Each of a quadcopter's four folding arms is closed from below by this part, 800,000 a year. From the rotor axis, x outward and z above the aircraft's underside, it meets the upper arm at z 14 along a pod of 13 mm radius and an 11 mm beam, with that part's bosses for 1.4 mm screws at (4.6, ±5.3); it must let through a bearing tower, 5.7 mm across and ending at z 9.6, and a 5 mm pinion at x -12.8 under an 8.5 mm motor whose face stands at z 10.9, and give room to a 22.1 mm gear at z 6.3 to 8.5, which a screwed cover closes at z 5.1. At x -37 it turns 130° on a post tapering from 5.4 to 5.55 mm, over a floor at z 10.2 with pips 0.75 high at 7.5 mm radius near both ends of the swing, where it must click and hold against 8.7 mN m. The motor's two 1 mm leads run along the beam, round the upper arm's sleeve, which surrounds the post, 7.5 mm across and ending at z 12.45, and out behind the hinge into the body's shoulder.

The click can be moulded in. A tongue cut in the beam's floor is 10.2 mm long, 4 to 5 wide and 1.1 thick, with a 2 mm hole that drops over the pip. The pip lifts it 0.65 at 8.3 from its root, a strain of 1.5 × 1.1 × 0.65/8.3² = 1.6%, which ABS bears for occasional folding. The beam's walls are thickened beside the tongue, and grooves let the pips pass under the rest of the beam.

Injection moulding along z forms everything, since tongue, slits and holes all run that way. A deck 0.95 thick at z 10.3 divides the pod: motor above, gear below. A 5.86 mm hole takes the tower's foot, a 6 mm hole passes the pinion, and a shallow ring centres the motor. The eye is 5.74 mm, about 0.2 over the post. Above z 12.4 its outer wall leaves the leads 1.27 mm round the sleeve, and is cut away behind the hinge to let them out. Screw wells open downward above the gear. Two bosses outside the gear's circle take the cover's screws.

The part in CadQuery (millimetres):

```python
"""Lower arm."""

import math
import cadquery as cq

WALL = 1.1
THIN = 0.95
DRAFT, PIN_DRAFT = 1.0, 0.6
SEAM = 14.0  # shells and arms all part at this height
GAP = 0.1
POST_D = 5.4
PILOT_14 = 1.1
CLEAR_14 = 1.6
HEAD_ROOM_14 = 2.9
WINDOW_LOW, WINDOW_HIGH = 10.2, 18.2
PIP_RADIUS = 7.5
PIP_HIGH = 0.75
ARM = 37
BEAM_WIDTH, BEAM_LOW, BEAM_HIGH, BEAM_ROUND, BEAM_BLEND = 11, WINDOW_LOW + GAP, WINDOW_HIGH - GAP, 0.9, 1.0
POD_R = 13
POD_BACK = 18.5
POD_BACK_HALF = 8
POD_LOW = 5.1
TOWER_FOOT = 5.7
EYE_D = POST_D + 0.2
EYE_HUB = 7.7
WIRE_SLOT = (12.4, 15.8)
EYE_OUTER = 12
TONGUE_ROOT, TONGUE_TIP, TONGUE_WIDTH, TONGUE_END, TONGUE_HOLE, TONGUE_SLIT = 15.8, 5.6, 5, 4, 2, 1  # from the hinge
ARM_SCREWS = [(4.6, 5.3), (4.6, -5.3)]  # a driver reaches them between the gear's spokes
LUGS = [(12.9, 0), (-19.6, 0)]
LUG_BOSS = 2.9
PINION_HOLE = 6
MOTOR_D = 8.5
MODULE = 0.4
PINION_TEETH = 10
GEAR_TEETH = 54
CENTRES = MODULE * (PINION_TEETH + GEAR_TEETH) / 2
FLOOR = BEAM_LOW + WALL
MOTOR_Z = FLOOR - 0.5


def lean(height, angle=DRAFT):
    return abs(height) * math.tan(math.radians(angle))


def polar(radius, angle):
    return radius * math.cos(math.radians(angle)), radius * math.sin(math.radians(angle))


def pin(at, d, root, tip, draft=PIN_DRAFT):
    """A drafted boss, or the core pin of a hole, that is d across at its tip."""
    foot, way = cq.Vector(*at, root), cq.Vector(0, 0, math.copysign(1, tip - root))
    if not draft:
        return cq.Solid.makeCylinder(d / 2, abs(tip - root), foot, way)
    return cq.Solid.makeCone(d / 2 + lean(tip - root, draft), d / 2, abs(tip - root), foot, way)


def lead_in(at, d, z, way, size=0.3):
    """The chamfer at the mouth of a hole that goes from z along way."""
    return cq.Solid.makeCone(d / 2 + size + 0.1, d / 2 - 0.1, size + 0.2, cq.Vector(*at, z - 0.1 * way), cq.Vector(0, 0, way))


def pod_plan(z, inset=0.0):
    """A circle about the rotor, with tangents back to the flat face at the beam."""
    touch = math.degrees(math.atan2(POD_BACK_HALF, -POD_BACK) - math.acos(POD_R / math.hypot(POD_BACK, POD_BACK_HALF)))
    r, back = POD_R - inset, inset - POD_BACK
    x, y = polar(r, touch)
    half = (r * r - back * x) / y
    plan = (
        cq.Workplane("XY", origin=(0, 0, z))
        .moveTo(x, -y)
        .threePointArc((r, 0), (x, y))
        .lineTo(back, half)
        .lineTo(back, -half)
        .close()
    )
    return plan.val().fillet2D(1.5 - inset * 0.6, plan.vertices("<X").vals())


def pod(z0, inset0, z1, inset1):
    return cq.Workplane(obj=cq.Solid.makeLoft([pod_plan(z0, inset0), pod_plan(z1, inset1)], True))


def pod_room(z0, inset0, z1, inset1):
    """The room in a pod, less the insets; the back wall, which carries the beam, is the thickest."""
    room = pod(z0, THIN + inset0, z1, THIN + inset1)
    return room.intersect(room.translate((WALL - THIN, 0, 0)))


def beam_plan(z, inset, end):
    """The beam's outline, blended into the round about the hinge."""
    r, half, blend = EYE_OUTER / 2 - inset, BEAM_WIDTH / 2 - inset, BEAM_BLEND + inset
    reach = math.sqrt((r + blend) ** 2 - (half + blend) ** 2)
    x, y = reach * r / (r + blend), (half + blend) * r / (r + blend)
    return (
        cq.Workplane("XY", origin=(-ARM, 0, z))
        .moveTo(end, -half)
        .lineTo(end, half)
        .lineTo(reach, half)
        .tangentArcPoint((x, y), relative=False)
        .threePointArc((-r, 0), (x, -y))
        .tangentArcPoint((reach, -half), relative=False)
        .close()
        .val()
    )


def beam(z, inset=0.0):
    """The beam from the seam to z, round about the hinge."""
    end = ARM - POD_BACK + 0.5 + 2 * inset
    plans = [beam_plan(SEAM, inset, end), beam_plan(z, inset + lean(z - SEAM), end)]
    solid = cq.Workplane(obj=cq.Solid.makeLoft(plans, True))
    if not inset:
        solid = solid.faces("<Z").edges("not >X").fillet(BEAM_ROUND)
    return solid


# The edges at which the beam meets the pod
BEAM_ROOT = cq.selectors.BoxSelector(
    (-POD_BACK - GAP, -BEAM_WIDTH / 2 - GAP, POD_LOW - 1),
    (0.3 - POD_BACK, BEAM_WIDTH / 2 + GAP, SEAM + 1),
    boundingbox=True,
)


def wire_slot(z):
    """The leads leave the eye here"""
    return cq.Workplane("XY", origin=(-ARM - 5.1, 0, SEAM)).box(3.8, 14, 2 * (SEAM - z))


MOTOR_AT = (-CENTRES, 0)


def beam_cheek(root):
    """The beam's walls are doubled beside the detent's tongue, where it bends most"""
    near, far, wall = EYE_HUB / 2 + 0.3 - ARM, TONGUE_ROOT + 1.5 - ARM, (BEAM_WIDTH - WALL) / 2
    corners = [(near - 1, wall), (near, TONGUE_END / 2 + TONGUE_SLIT), (far, TONGUE_WIDTH / 2 + TONGUE_SLIT + 0.2), (far, wall)]
    return (
        cq.Workplane("XY", origin=(0, 0, root))
        .polyline(corners)
        .close()
        .offset2D(lean(SEAM - root, PIN_DRAFT), "intersection")
        .extrude(SEAM - root, taper=PIN_DRAFT)
    )


def lead_room(z):
    """The leads pass between the eye's sleeve and its wall, from the seam to z"""
    return pin((-ARM, 0), EYE_OUTER - 2 * THIN - 2 * lean(z - SEAM), SEAM + math.copysign(1, SEAM - z), z, DRAFT)


def pip_way():
    """The groove in which the shoulder's pips pass under the beam, beside its tongue"""
    side = TONGUE_WIDTH / 2 + GAP
    ring = (
        cq.Workplane("XY", origin=(-ARM, 0, BEAM_LOW - 1))
        .circle(PIP_RADIUS + 1.35)
        .circle(PIP_RADIUS - 1.35)
        .extrude(1 + PIP_HIGH + GAP)
    )
    return ring.intersect(cq.Workplane("XY", origin=(-ARM, side, 0)).box(ARM, 7 - side, SEAM, centered=False))


def make_lower_arm():
    eye = EYE_D + 2 * lean(BEAM_HIGH - FLOOR, PIN_DRAFT)
    arm = pod(SEAM, 0, POD_LOW, lean(SEAM - POD_LOW)).union(beam(BEAM_LOW))
    arm = arm.edges(BEAM_ROOT).fillet(BEAM_BLEND)
    arm = (
        arm.cut(pod_room(SEAM, 0, BEAM_LOW + THIN, 0.16))
        .cut(pod_room(POD_LOW, 0.16, BEAM_LOW, 0.25))
        .cut(beam(FLOOR, WALL))
        .cut(wire_slot(WIRE_SLOT[0]))
        .cut(lead_room(WIRE_SLOT[0]))
    )
    arm = arm.union(pin(LUGS[0], LUG_BOSS, SEAM, POD_LOW)).union(pin(LUGS[1], LUG_BOSS, BEAM_LOW + 0.5, POD_LOW))
    for at in ARM_SCREWS:
        arm = arm.union(pin(at, HEAD_ROOM_14 + 2 * WALL, BEAM_LOW + 0.5, SEAM))
    arm = arm.union(pin((-ARM, 0), EYE_HUB, BEAM_LOW + 0.5, WIRE_SLOT[0]))
    for z in (FLOOR + 0.5, MOTOR_Z - WALL):  # centres the motor's face
        arm = arm.union(pin(MOTOR_AT, MOTOR_D + 2 * WALL, BEAM_LOW + 0.5, z))
    arm = arm.cut(pin(MOTOR_AT, MOTOR_D + 0.06, FLOOR + 1, MOTOR_Z))
    arm = arm.cut(lead_in(MOTOR_AT, MOTOR_D + 0.1, FLOOR + 0.5, -1, 0.2))
    cheek = beam_cheek(FLOOR - GAP)
    arm = arm.union(cheek).union(cheek.mirror("XZ"))
    for at in ARM_SCREWS:
        arm = arm.cut(pin(at, HEAD_ROOM_14, BEAM_LOW - 1, SEAM - WALL)).cut(pin(at, CLEAR_14, BEAM_LOW, SEAM + 1, 0))
    for at in LUGS:
        arm = arm.cut(pin(at, PILOT_14, POD_LOW - 1, POD_LOW + 5, 0))
    for at, d in (((0, 0), TOWER_FOOT + 0.16), (MOTOR_AT, PINION_HOLE), ((-ARM, 0), eye), ((PIP_RADIUS - ARM, 0), TONGUE_HOLE)):
        arm = arm.cut(pin(at, d, BEAM_LOW - 1, SEAM, 0))
    arm = arm.cut(lead_in((-ARM, 0), eye, BEAM_LOW, 1))
    # the detent's tongue
    tip, end, root = TONGUE_TIP - TONGUE_SLIT, TONGUE_END / 2 + 0.9 * TONGUE_SLIT, TONGUE_WIDTH / 2 + TONGUE_SLIT
    slit = (
        cq.Workplane("XY", origin=(-ARM, 0, BEAM_LOW - 1))
        .polyline([
            (tip, -end),
            (TONGUE_ROOT, -root),
            (TONGUE_ROOT, -TONGUE_WIDTH / 2),
            (TONGUE_TIP, -TONGUE_END / 2),
            (TONGUE_TIP, TONGUE_END / 2),
            (TONGUE_ROOT, TONGUE_WIDTH / 2),
            (TONGUE_ROOT, root),
            (tip, end),
        ])
        .close()
        .extrude(3)
    )
    way = pip_way()
    return arm.cut(slit).cut(way).cut(way.mirror("XZ"))


result = make_lower_arm()
```
